This body holds a rotary valve's shaft, bearings and seal in line. Datum: the bracket's outer face, z toward the ports.

- Bracket: 6 mm wall with a 23 mm bore. On it lies a collar, 6 mm thick, 35 mm outside, 23.2 mm bore. M3 screws pass both at radius 14.5, opposite each other.
- Bearings, 19 mm outside, at z = 2.5 to 8.5 and 12.5 to 18.5. A preload nut, M20 x 1, pushes them from behind.
- Port cap: 35 mm flange seated at z = 35, 19.56 mm spigot reaching back to z = 31, three M3 screws at radius 12.3.
- The rotating seal, 18.7 mm across, carries an O-ring at z = 26.7 to 28.8. Seepage past the sealing face must escape before it.
- A 3 mm stop pin, 10 mm long, points inward at z = 23.3 and takes 0.89 N m.
- Angles, anticlockwise from one of the cap's screws as seen from the ports: bracket screws at 90 and 270 degrees, stop pin at 315.

Springs pull the body lengthwise with 220 N. Solvents; 120 a year.

The shaft must run true to the port cap, so both bearings and the O-ring share one 19 mm bore, finished in one chucking. The body is turned from 303, which stands seepage and machines well.

The M20 x 1 thread has a 19 mm core, so it opens straight into the bore, and the bearings come in from the front without a step. The neck is 22.96 mm, a close fit in the bracket, and leaves 1.5 mm of wall outside the thread. That is ample for 220 N.

From z = 6 the body is 35 mm across, flush with collar and cap. Its 8 mm wall takes the M3 threads at both ends and a reamed hole for the stop pin. At the dog, about 8 mm out, 0.89 N m is some 110 N.

At the front the bore widens to 19.6 mm for the cap's spigot, and runs on 1.1 mm behind it. A 1.5 mm hole drains this room ahead of the O-ring.

The part in CadQuery (millimetres):

```python
"""Valve body."""

from math import cos, radians, sin, tan
import cadquery as cq

PITCH = {3: 0.5}
LEAD_IN = 0.4  # chamfer of pilots and seats
PLAY = 0.04  # taken off a spigot
DRILL_POINT = 140


def ring(r, count, start=0):
    return [(r * cos(radians(start + 360 * k / count)), r * sin(radians(start + 360 * k / count))) for k in range(count)]


VALVE_WALL = 6
VALVE_D, VALVE_L, COLLAR_T, VALVE_STATOR_T = 35, 41, 6, 6
VALVE_BODY_L = VALVE_L - VALVE_STATOR_T
VALVE_NECK_D, VALVE_BEARING, VALVE_BEARING_Z = 23, (6, 19, 6), (2.5, 12.5)  # 626 bearings
PRELOAD_D = 20
SPRING_Z, SPRING_L = VALVE_BEARING_Z[1] + VALVE_BEARING[2], 2.6  # four discs, 3.4 long when free, give about 220 N
SEAL_T = 5.5
LAP_H = 4
LAP_Z = VALVE_BODY_L - LAP_H
SEAL_Z, HEAD_Z = LAP_Z - SEAL_T, SPRING_Z + SPRING_L
WEEP_D, WEEP_ROOM_D, WEEP_ROOM_Z = 1.5, 19.6, LAP_Z - 1.1  # seepage leaves here, ahead of the O-ring
STOP_PIN_D = 3
STOP_ANGLE = 315
VALVE_BOLTS, STATOR_BOLTS = ring(14.5, 2, 90), ring(12.3, 3)


def turned(profile):
    """Revolves (diameter, z) corners about z."""
    return cq.Workplane("XZ").polyline([(d / 2, z) for d, z in profile]).close().revolve(360, (0, 0), (0, 1))


def radial_hole(d, z):
    """Through the valve body's wall, at the stop pin's angle."""
    x, y = ring(VALVE_D / 2, 1, STOP_ANGLE)[0]
    plane = cq.Plane(origin=(x, y, z), xDir=(0, 0, 1), normal=(-x, -y, 0))
    return cq.Workplane(plane).circle(d / 2).extrude((VALVE_D - VALVE_BEARING[1]) / 2 + 0.5)


def tapped_hole(d, depth):
    """A blind tapped hole with its pilot, upwards from the origin."""
    drill_d, drill_depth = d - PITCH[d], depth + 3 * PITCH[d]
    tip = drill_d / 2 / tan(radians(DRILL_POINT / 2))
    return turned([(0, 0), (d, 0), (d, depth), (drill_d, depth), (drill_d, drill_depth), (0, drill_depth + tip)])


def bevelled(d, z0, z1, first=LEAD_IN, last=LEAD_IN):
    """A round length, chamfered at the ends that are given a size."""
    return [*([(d - 2 * first, z0)] if first else []), (d, z0 + first), (d, z1 - last), *([(d - 2 * last, z1)] if last else [])]


STOP_PIN_Z = (HEAD_Z + SEAL_Z) / 2
VALVE_BODY_PROFILE = [*bevelled(VALVE_NECK_D - PLAY, -VALVE_WALL, COLLAR_T, last=0), *bevelled(VALVE_D, COLLAR_T, VALVE_BODY_L, last=0.2)]
VALVE_BODY_BORE = [(WEEP_ROOM_D + 0.6, VALVE_BODY_L), (WEEP_ROOM_D, VALVE_BODY_L - 0.3), (WEEP_ROOM_D, WEEP_ROOM_Z), (VALVE_BEARING[1], WEEP_ROOM_Z - 0.9), (VALVE_BEARING[1], -VALVE_WALL)]

body = turned(VALVE_BODY_PROFILE + VALVE_BODY_BORE)

bolt_hole = tapped_hole(3, 6)
for x, y in VALVE_BOLTS:
    body = body.cut(bolt_hole.translate((x, y, COLLAR_T)))
stator_hole = bolt_hole.rotate((0, 0, 0), (1, 0, 0), 180)
for x, y in STATOR_BOLTS:
    body = body.cut(stator_hole.translate((x, y, VALVE_BODY_L)))

preload_thread = (
    cq.Workplane("XY", origin=(0, 0, -VALVE_WALL))
    .circle(PRELOAD_D / 2)
    .extrude(VALVE_WALL + VALVE_BEARING_Z[0] - 0.5)
)

result = (
    body.cut(preload_thread)
    .cut(radial_hole(STOP_PIN_D - 0.02, STOP_PIN_Z))
    .cut(radial_hole(WEEP_D, WEEP_ROOM_Z + WEEP_D / 2 + 0.1))
)
```
